For the wheel of a portable generator: the piece between a rubber tyre and a fixed steel pin.

- Datum: the wheel's axis and the tyre's middle plane.
- Tyre: solid rubber, 250 mm outside and 54 mm wide. Its bore is about 186 mm, with a groove 6 mm wide and about 1.4 mm deep round the middle. It is stretched on and must not walk off.
- Pin: 15.8 mm, not turning, greased at assembly at most.
- Along the pin, a washer stands 37.2 mm inboard of the datum and the pin's head 17.2 mm outboard.
- Load: up to 490 N steady, 1.5 kN at a kerb; walking speed.
- Rain, mud, sun and frost.
- 100,000 a year.

A walking-speed wheel needs no bearing, so the hub turns directly on its pin. Injection-moulded polypropylene does not rust, and rim, web and barrel come out as one piece. It must be an impact copolymer, stabilised with carbon black: the plain grade turns brittle in frost and sun.

The barrel is 54 mm long and leaves 0.4 mm of play between washer and head. Its bore is 16.3 mm at the narrowest and opens to 16.9 mm at both ends, because the cores draw out both ways.

The rim is 190 mm across near its middle, so the tyre is stretched by about 2%. A ridge 2 mm high sits in the tyre's groove and keeps it from walking sideways.

A dished web, 3 mm thick, joins barrel and rim. Five ribs stiffen it, with five collared windows between them. Thin walls instead of solid sections keep the cooling time short and sink marks small. The ribs are 2.6 mm thick at the web, almost 90% of its thickness, so faint sink lines will show on its outer face; they do the wheel no harm.

The model, in CadQuery:

```python
"""Wheel hub. The ridge round its rim keeps the stretched tyre on."""

import cadquery as cq

RIM_R = 95
HUB_OUT = 17
HUB_IN = -37


def rounded(corners):
    """A closed wire through corners (u, v) or (u, v, radius)."""
    wire = cq.Wire.makePolygon([cq.Vector(*c[:2]) for c in corners], close=True)
    for u, v, r in (c for c in corners if len(c) > 2):
        corner = min(wire.Vertices(), key=lambda p: (p.Center() - cq.Vector(u, v)).Length)
        wire = wire.fillet2D(r, [corner])
    return wire


def facing_down(z):
    """A workplane at height z that extrudes towards -Z."""
    return cq.Workplane(cq.Plane((0, 0, z), (1, 0, 0), (0, 0, -1)))


def drawn_down(outline, start, end, draft):
    """A solid from the outline at start down to end; it narrows by the draft."""
    return facing_down(start).placeSketch(cq.Sketch().face(outline)).extrude(start - end, taper=draft)


def turned(profile):
    """Corners (r, z) or (r, z, radius), revolved about Z."""
    return cq.Workplane("XZ").placeSketch(cq.Sketch().face(rounded(profile))).revolve(360, (0, 0, 0), (0, 1, 0))


HUB_RIM, WINDOW_FLOOR, SPOKES = 23, -6, 5

window = rounded([(38, 0, 3), (69, -18, 4), (69, 18, 4)])
window_wall = drawn_down(window.offset2D(3.4, "intersection")[0], 16, WINDOW_FLOOR, 2)
opening = drawn_down(window, 18, WINDOW_FLOOR, 1)

rib = (
    facing_down(16)
    .center((10.5 + RIM_R - 2) / 2, 0)
    .rect(RIM_R - 2 - 10.5, 2.6)
    .extrude(34, taper=0.7)
    .intersect(turned([(0, -20), (RIM_R, -20), (RIM_R, 8.5), (78, 8.5), (74, 16.5), (30, 16.5), (27, 4.5), (0, 4.5)]))
)

result = turned([
    (8.15, -8), (8.45, HUB_IN), (11.6, HUB_IN), (12.4, 3), (28, 3), (31, 15), (73, 15), (77, 7),
    (RIM_R - 3.6, 7), (RIM_R - 3.1, -HUB_RIM), (RIM_R - 0.6, -HUB_RIM), (RIM_R, -3), (RIM_R + 2, 0),
    (RIM_R, 3), (RIM_R - 0.6, HUB_RIM), (RIM_R - 3, HUB_RIM), (RIM_R - 3.6, 10, 2), (79, 10, 2),
    (75, 18, 3), (28.5, 18, 3), (25.5, 6, 2), (13, 6), (12.5, HUB_OUT), (8.45, HUB_OUT),
])
for k in range(SPOKES):
    turn = 360 * k / SPOKES
    result = (
        result
        .union(window_wall.rotate((0, 0, 0), (0, 0, 1), turn))
        .cut(opening.rotate((0, 0, 0), (0, 0, 1), turn))
        .union(rib.rotate((0, 0, 0), (0, 0, 1), turn + 180 / SPOKES))
    )
```
